- One of four points by which a mower deck hangs on its lift arms.
- Datum: the pin's axis, which lies across the machine.
- The deck's flat steel top is 24 mm below the pin.
- The pin is an M8 bolt, clamped to this part. The arm turns on a bush beside it, with its middle plane 8 mm from this part's.
- The arm is 6 mm thick with a 16 mm end radius. It rises forward from the pin at 11 to 57 degrees.
- Normal load about 100 N. If the deck is caught under a root, the lift can pull up with 1,500 N, perhaps all on one point.
- Grass, water and engine vibration.
- 1,600 a year.

A flat lug beside the arm is enough: 6 mm S235, laser cut and welded upright on the deck. All four are the same, as a flat plate has no hand.

The foot is 56 mm long and runs from 6 to 62 mm ahead of the pin. The 1,500 N pull acts 34 mm from the foot's middle, which gives 1,500 × 34 / (6 × 56² / 6) = 16 MPa along the plate, plus 4 MPa direct. The arm's 8 mm offset bends the plate sideways: 1,500 × 8 / (56 × 6² / 6) = 36 MPa. The sideways stress is the larger, and it is the reason for the thickness and the long foot.

The 8.4 mm hole has 15 mm of height above its centre. The top slopes down to a 6 mm edge at the front of the foot, and the corners round the pin are rounded.

CAD program (OpenSCAD, mm):

```openscad
// Deck hanger.

$fn = 96;
eps = 0.01;

FRONT_PIVOT = [308, 302];
LEVER_T = 6;
ARM_L = 200;
ARM_DROP = 22;

function polar(radius, degrees, centre = [0, 0]) =
    centre + radius * [cos(degrees), sin(degrees)];

EYE = polar(ARM_L, 180 + ARM_DROP);
FRONT_EYE = FRONT_PIVOT + EYE;
DECK_TOP = 203;

function xy(c) = [c[0], c[1]];
function unit(v) = v / norm(v);

// The arc that rounds corner p, between its neighbours a and b
function rounded(a, p, b, radius, steps = 24) =
    let (
        u = unit(a - p),
        v = unit(b - p),
        half = acos(u * v) / 2,
        centre = p + unit(u + v) * radius / sin(half),
        start = atan2(-u[1], -u[0]) - 90,
        sweep = 180 - 2 * half
    )
    [for (i = [0 : steps]) polar(radius, start + sweep * i / steps, centre)];

// A convex, counterclockwise polygon; a corner [x, y, r] is rounded.
module outline(corners) {
    n = len(corners);
    polygon([
        for (i = [0 : n - 1])
            let (c = corners[i])
            each len(c) == 3
                ? rounded(xy(corners[(i + n - 1) % n]), xy(c), xy(corners[(i + 1) % n]), c[2])
                : [c]
    ]);
}

foot = DECK_TOP - FRONT_EYE[1];

module hanger() {
    rotate([90, 0, 0])
        difference() {
            linear_extrude(height = LEVER_T, center = true)
                outline([[6, foot], [62, foot], [62, foot + 6], [4, 15, 12], [-15, 15, 12], [-15, -10, 10]]);
            cylinder(h = LEVER_T + 2 * eps, d = 8.4, center = true);
        }
}

hanger();
```
